- Closes the rear of a servo motor over its encoder and keeps out dust and splash.
- Datum: joint face on the rear shield, and the motor axis; y points to the cable side.
- Shield spigot: 55 diameter, 5 long, with an O-ring 1.3 to 3.3 from the face.
- Held by four M3 screws into the shield, on a 64 circle at 32° from x and every 90°. They may reach 6.6 past the joint.
- Four other screw heads, 5.5 wide and 3 high, stand on the joint face on the same circle at 58°.
- Inside: encoder parts 51.6 across up to 8 deep, wires 50.5 across up to 26 deep, and a wire loop up to 29 deep.
- Encoder lead, 5.5 thick, leaves on the y side 25.3 from the face, through a 7.5 hole. Its outlet has a foot 15 long by 19.5 wide and M2 screws at (-4.9, 7) and (4.9, -7), lengthwise and across. These stand outside its gasket and carry sealing thread lock.
- Stay inside 60 square and 47 long. Mounting tools pass at the four corners.
- 100,000 a year.

A closed cup with ears and recesses suits die-casting in A380. Only the mouth is turned, to 55 H8 and 5.5 deep, because the O-ring seals there. Apart from drilled holes, the rest stays as cast and is painted.

The outside is a 60 mm cross with 1° draft, open at the corners for the mounting tools. Inside, the room narrows from 54.2 mm by 2.5° a side, which still clears the wires at 26 deep. A 2.2 mm end wall brings the length to 33.4 mm.

Recesses 5 mm deep sink the cover's own screw heads at the rear. At the mouth, four more clear the shield's screw heads. They leave a wall of about 1.4 mm round the spigot. The ears behind them are cored to avoid thick metal.

On the cable side the wall is 3.6 mm at the lead and about 4.5 mm at the M2 screws, so these are tapped straight through. The holes open into the encoder's room, and only the sealing thread lock on the screws keeps splash from following the threads. Their holes stand square to the drafted face, so the outlet seats flat.

The part in CadQuery (millimetres):

```python
"""Encoder cover."""

import math
import cadquery as cq

FRAME = 60  # over the flats
ARM = 40  # across each arm of the cross
ARM_CORNER = 2
CHANNEL_FLOOR = 30.3  # radius of the floor of the four bolt channels
CHANNEL_CORNER = 1.5
LENGTH = 130.7
SCREW_CIRCLE = 64
SHIELD_SCREW_ANGLE = 58
COVER_SCREW_ANGLE = 32
DRAFT = 1.5  # of the barrel that the reliefs at the mouth leave
LEAD_IN = 0.4
FLANGE = 7.5
SPIGOT_LONG = 5
HOUSING_LONG = 86
REAR_AT = FLANGE + HOUSING_LONG
STATOR_BORE = 55
REAR_PLATE = 3.8
COVER_AT = REAR_AT + REAR_PLATE
COVER_LONG = LENGTH - COVER_AT
COVER_DRAFT = 1
COVER_END = 2.2
COVER_ROOM = 54.2
COVER_BARREL = 58  # what the reliefs at the mouth leave of the wall
RELIEF_DEEP = 5
RELIEF_RADIUS = 4.5  # round each screw head
RELIEF_DRAFT = 3
COVER_SEAT = SPIGOT_LONG + 0.5
COVER_HOLE = 3.2
LEAD_HOLE = 7.5
SIGNAL_HOLE_DEEP = 6
SIGNAL_AT = 122.6
SIGNAL_SCREW = (4.9, 7)


def slope(degrees):
    return math.tan(math.radians(degrees))


def polar(radius, degrees):
    return radius * math.cos(math.radians(degrees)), radius * math.sin(math.radians(degrees))


def circle_of(diameter, count, start):
    return [polar(diameter / 2, start + 360 * k / count) for k in range(count)]


def quarter_turns(u, v):
    return [(u, v), (-v, u), (-u, -v), (v, -u)]


COVER_SCREWS = circle_of(SCREW_CIRCLE, 4, COVER_SCREW_ANGLE)
SIGNAL_SCREWS = [(-SIGNAL_SCREW[0], SIGNAL_SCREW[1]), (SIGNAL_SCREW[0], -SIGNAL_SCREW[1])]
SIGNAL_SEAT = cq.Plane(
    origin=(0, FRAME / 2 - (SIGNAL_AT - COVER_AT) * slope(COVER_DRAFT), SIGNAL_AT - COVER_AT),
    xDir=(0, -slope(COVER_DRAFT), 1),
    normal=(0, 1, slope(COVER_DRAFT)),
)


def cross_section():
    """The cross that housing, rear shield and cover share: four flats, and four channels for the mounting bolts."""
    flat, side = FRAME / 2, ARM / 2
    # centre of the rounding between an arm's side and the channel floor
    root_v = side + CHANNEL_CORNER
    root_u = math.sqrt((CHANNEL_FLOOR + CHANNEL_CORNER) ** 2 - root_v**2)
    floor_u, floor_v = polar(CHANNEL_FLOOR, math.degrees(math.atan2(root_v, root_u)))

    section = cq.Workplane("XY").moveTo(flat, ARM_CORNER - side)
    for k in range(4):
        section = (
            section.lineTo(*quarter_turns(flat, side - ARM_CORNER)[k])
            .tangentArcPoint(quarter_turns(flat - ARM_CORNER, side)[k], relative=False)
            .lineTo(*quarter_turns(root_u, side)[k])
            .tangentArcPoint(quarter_turns(floor_u, floor_v)[k], relative=False)
            .tangentArcPoint(quarter_turns(floor_v, floor_u)[k], relative=False)
            .tangentArcPoint(quarter_turns(side, root_u)[k], relative=False)
            .lineTo(*quarter_turns(side, flat - ARM_CORNER)[k])
            .tangentArcPoint(quarter_turns(side - ARM_CORNER, flat)[k], relative=False)
        )
    return section.close()


def cover_reliefs(barrel=0):
    """Four reliefs that take an ear away round a screw's head, from z = 0 up; they spare a barrel of that diameter."""
    high, (x, y) = RELIEF_DEEP + 1, COVER_SCREWS[0]
    radius = RELIEF_RADIUS + high * slope(RELIEF_DRAFT)
    reliefs = (
        cq.Workplane("XY")
        .pushPoints(quarter_turns(x + radius / 2, y + radius / 2))
        .rect(radius, radius)
        .offset2D(RELIEF_RADIUS)
        .extrude(high, taper=-RELIEF_DRAFT)
    )
    if barrel:
        reliefs = reliefs.cut(cq.Solid.makeCone(barrel / 2, barrel / 2 - high * slope(DRAFT), high))
    return reliefs


def mouth_reliefs():
    return cover_reliefs(COVER_BARREL).rotate((0, 0, 0), (1, 0, 0), 180).translate((0, 0, RELIEF_DEEP))


def cover_shell():
    """The cover as cast, from its parting to its closed end."""
    lean, room = slope(2.5), COVER_LONG - COVER_END
    cavity = (
        cq.Workplane("XZ")
        .polyline([(0, 0), (COVER_ROOM / 2, 0), (COVER_ROOM / 2 - room * lean, room), (0, room)])
        .close()
        .revolve(360, (0, 0), (0, 1))
        .edges(">Z")
        .fillet(2)
    )
    shell = (
        cross_section()
        .extrude(COVER_LONG, taper=COVER_DRAFT)
        .faces(">Z")
        .edges()
        .fillet(0.6)
        .cut(mouth_reliefs())
        .cut(cover_reliefs().translate((0, 0, COVER_LONG - RELIEF_DEEP)))
        .cut(cavity)
    )
    for x, y in circle_of(SCREW_CIRCLE - 2, 4, SHIELD_SCREW_ANGLE):  # the ears are cored
        shell = shell.cut(cq.Solid.makeCone(1.9, 1.3, 12, cq.Vector(x, y, RELIEF_DEEP)))
    return shell


seat = (
    cq.Workplane("XZ")
    .polyline([(0, 0), (STATOR_BORE / 2 + LEAD_IN, 0), (STATOR_BORE / 2, LEAD_IN), (STATOR_BORE / 2, COVER_SEAT), (0, COVER_SEAT)])
    .close()
    .revolve(360, (0, 0), (0, 1))
)
screw_holes = cq.Workplane("XY").pushPoints(COVER_SCREWS).circle(COVER_HOLE / 2).extrude(COVER_LONG)
signal_holes = (
    cq.Workplane(SIGNAL_SEAT)
    .circle(LEAD_HOLE / 2)
    .pushPoints(SIGNAL_SCREWS)
    .circle(2 / 2)
    .extrude(SIGNAL_HOLE_DEEP, both=True)
)

result = cover_shell().cut(seat).cut(screw_holes).cut(signal_holes)
```
